Job: close the top and inner end of a server power supply and let its cooling air in. Datum, in mm: x from the centre line, y from the inner end, z from the underside.
- Case 86.4 wide, top at z 38.5; nothing proud except at the fan. The tray's left flange is at z 37.7.
- M3 threads at (−38.3, 6.5), (−38.3, 106), (−38.3, 183), (−7, 190.3).
- Right wall: outer face x 42.35, 1 thick, with slots z 32.9 to 34.4, ending at y 18.3, 66.3, 178.3; each is open upward 4 to 8 before its end.
- Fan: x −2 to 38, from y 165.5, top z 40.1. The bay's roof, at z 40.4, must not catch it.
- Bay boss 2.5 wide at x −8, to y 8, down to z 36.
- Two contact clips 4.2 wide at x 9 and 27 grip an edge at y 153.5.
- A socket fills the inner end below z 16.
- The end panel at the outer end is stepped: its outer face is at y 187 left of x −10.5, and at y 195.5 right of it.
- Air: 6.6 l/s.
- 300,000 a year.

The flange and the case top leave 0.8 mm, so the cover is 0.8 mm galvanised steel from a progressive die. Hooks bent in from the right skirt reach 1.55 mm behind the wall once the cover has slid 4 mm, so only the left and the outer end need screws. The countersinks are 0.6 mm deep, for screws with undercut heads; a full head of the same width would be 1.3 mm deep.

The inner end folds down to z 16.6 as a grille of ten windows. They open about 950 mm², so the air enters at 7 m/s. The upper windows are lower beside the boss, because at full height they would break into its keyhole, which has a 2.8 mm neck.

The top is cut out 41.2 mm wide for the fan. Just before it a lip, bent up 60° to z 40.2, meets the roof's edge first. Each clip has a window to spring into and a small hole to lock in.

CAD program (FreeCAD, mm):

```python
"""Cover."""

import math

import FreeCAD as App
import Part
from FreeCAD import Vector

W = 86.4
H = 38.5
T, COVER_T, BEND_R = 1, 0.8, 0.8
SIDE = W / 2
DECK = H - COVER_T
INLET_END, FAN_END, RIGHT_END = 187, 195.5, 197  # outer faces of the stepped end panel, end of the cover
STEP_X = -10.5
SKIRT_Z = 31
HOOK_YS = (18, 66, 178)
HOOK_Z = 33.4
HOOK_W = 3.5
HOOK_L = 3.4
COVER_SCREWS = [(-38.3, 6.5), (-38.3, 106), (-38.3, 183), (-7, 190.3)]
CSK_D = 5.6
CSK_HOLE = 4.4
GRILLE_Z, WINDOW_W, WINDOW_PITCH, WINDOW_ROWS = 16.6, 14.6, 16.3, ((20, 26.7), (28.2, 35.1))
WINDOW_STEP_Z, KEY_X, KEY_Z, POLAR_X = 32.4, -8, 34.8, (25, 34)
FAN = 40
FAN_DEPTH = 28
FAN_X = 18
ISOLATOR_T = 1
FAN_BAY = FAN / 2 + 0.6
FAN_BACK = FAN_END - T - ISOLATOR_T
FAN_FRONT = FAN_BACK - FAN_DEPTH
LIP_Y, LIP_W, LIP_L, LIP_ANGLE = FAN_FRONT - 2, 36, 2.2, 60  # the cover's lip before the fan
CLIP_XS, CLIP_Y, CLIP_WINDOW = (FAN_X - 9, FAN_X + 9), 153.5, 6.5
CLIP_W = 4.2
CLIP_LEG = 3
LANCE_HOLE = (2.2, 1.7)


def block(x0, x1, y0, y1, z0, z1):
    return Part.makeBox(x1 - x0, y1 - y0, z1 - z0, Vector(x0, y0, z0))


def rounded(shape, direction, r):
    """The shape with its edges along the direction filleted."""
    edges = [e for e in shape.Edges if e.tangentAt(e.FirstParameter).cross(direction).Length < 1e-6]
    return shape.makeFillet(r, edges)


def folded(t, r, start, bend, end):
    """Section of a strip t thick along its middle line, with an inside radius r at the bend."""
    u, v = (bend - start).normalize(), (end - bend).normalize()
    setback = (r + t / 2) * math.tan(u.getAngle(v) / 2)
    a, b = bend - u * setback, bend + v * setback
    axis = u.cross(v).normalize()
    nu, nv = axis.cross(u) * (t / 2), axis.cross(v) * (t / 2)
    centre = a + axis.cross(u) * (r + t / 2)
    middle = (bend - centre).normalize()
    outline = [
        Part.LineSegment(start + nu, a + nu),
        Part.Arc(a + nu, centre + middle * r, b + nv),
        Part.LineSegment(b + nv, end + nv),
        Part.LineSegment(end + nv, end - nv),
        Part.LineSegment(end - nv, b - nv),
        Part.Arc(b - nv, centre + middle * (r + t), a - nu),
        Part.LineSegment(a - nu, start - nu),
        Part.LineSegment(start - nu, start + nu),
    ]
    return Part.Face(Part.Wire([g.toShape() for g in outline]))


t, left, right = COVER_T, -SIDE + 0.6, SIDE - COVER_T - BEND_R - 0.2
cover = folded(
    t,
    BEND_R,
    Vector(left, RIGHT_END, H - t / 2),
    Vector(SIDE - t / 2, RIGHT_END, H - t / 2),
    Vector(SIDE - t / 2, RIGHT_END, SKIRT_Z),
).extrude(Vector(0, 2 - RIGHT_END, 0))
front = folded(
    t, BEND_R, Vector(left, 5, H - t / 2), Vector(left, t / 2, H - t / 2), Vector(left, t / 2, GRILLE_Z)
).extrude(Vector(right - left, 0, 0))
cover = (
    cover.fuse(front)
    .fuse(block(left, SIDE, 0, t, GRILLE_Z, SKIRT_Z - 0.5))
    .fuse(block(SIDE - t, SIDE, 0, 2, SKIRT_Z, H - 2.2))
    .removeSplitter()
)

# grille
key_step = rounded(block(KEY_X - 5.1, KEY_X + 5.1, 0, t, WINDOW_STEP_Z, H), Vector(0, 1, 0), 0.6)
polar_step = rounded(block(*POLAR_X, 0, t, WINDOW_STEP_Z, H), Vector(0, 1, 0), 0.6)
for z0, z1 in WINDOW_ROWS:
    for i in range(-2, 3):
        x = i * WINDOW_PITCH
        window = rounded(block(x - WINDOW_W / 2, x + WINDOW_W / 2, 0, t, z0, z1), Vector(0, 1, 0), 0.6)
        cover = cover.cut(window.cut(key_step).cut(polar_step))

# keyhole for the bay's boss
half = [(3.4, -1), (3.4, t + BEND_R), (1.4, 3), (1.4, 5.8), (2.8, 7.2), (2.8, 8.8)]
points = [Vector(KEY_X + x, y, KEY_Z) for x, y in half + [(-x, y) for x, y in half[::-1]]]
keyhole = Part.Face(Part.makePolygon(points + points[:1])).extrude(Vector(0, 0, H))
end_edges = [e for e in keyhole.Edges if e.BoundBox.ZLength > 1 and e.CenterOfMass.y > 8]
cover = cover.cut(keyhole.makeFillet(1, end_edges))

for x0, x1, y0, y1 in [
    (left, STEP_X - 1.1, INLET_END, RIGHT_END),
    (left, FAN_X, FAN_END - T, RIGHT_END),
    (FAN_X - FAN_BAY, FAN_X + FAN_BAY, FAN_FRONT - 0.3, RIGHT_END),
    (FAN_X - LIP_W / 2 - 1, FAN_X + LIP_W / 2 + 1, LIP_Y - 1.2, FAN_FRONT),
    *[(x - CLIP_W / 2 - 0.2, x + CLIP_W / 2 + 0.2, CLIP_Y, CLIP_Y + CLIP_WINDOW) for x in CLIP_XS],
]:
    cover = cover.cut(block(x0, x1, y0, y1, DECK, H))
for x in CLIP_XS:
    y = CLIP_Y - CLIP_LEG
    lance_hole = block(x - LANCE_HOLE[0] / 2, x + LANCE_HOLE[0] / 2, y, y + LANCE_HOLE[1], DECK, H)
    cover = cover.cut(rounded(lance_hole, Vector(0, 0, 1), 0.3))

# lip that guards the fan's edge
root = Vector(FAN_X - LIP_W / 2, LIP_Y, H - t / 2)
angle = math.radians(LIP_ANGLE)
tip = root + Vector(0, LIP_L * math.cos(angle), LIP_L * math.sin(angle))
lip = folded(t, BEND_R, root - Vector(0, 1.5, 0), root, tip).extrude(Vector(LIP_W, 0, 0))
corners = [e for e in lip.Edges if e.Length < 2 * t and e.CenterOfMass.z > tip.z - 0.01]
cover = cover.fuse(lip.makeFillet(1.2, corners))

for y in HOOK_YS:  # hooks, bent in from the skirt
    hook = folded(
        t,
        BEND_R,
        Vector(SIDE - HOOK_L, y, HOOK_Z),
        Vector(SIDE - t / 2, y, HOOK_Z),
        Vector(SIDE - t / 2, y, HOOK_Z + 2 * t),
    ).extrude(Vector(0, -HOOK_W, 0))
    cover = cover.cut(block(SIDE - t, SIDE, y - HOOK_W - 1, y + 1, 0, HOOK_Z + 2 * t)).fuse(hook)

for x, y in COVER_SCREWS:
    cover = cover.cut(Part.makeCylinder(CSK_HOLE / 2, H, Vector(x, y, 0)))
    cover = cover.cut(Part.makeCone(0, CSK_D / 2, CSK_D / 2, Vector(x, y, H - CSK_D / 2)))

result = cover.removeSplitter()
Part.show(result)
```
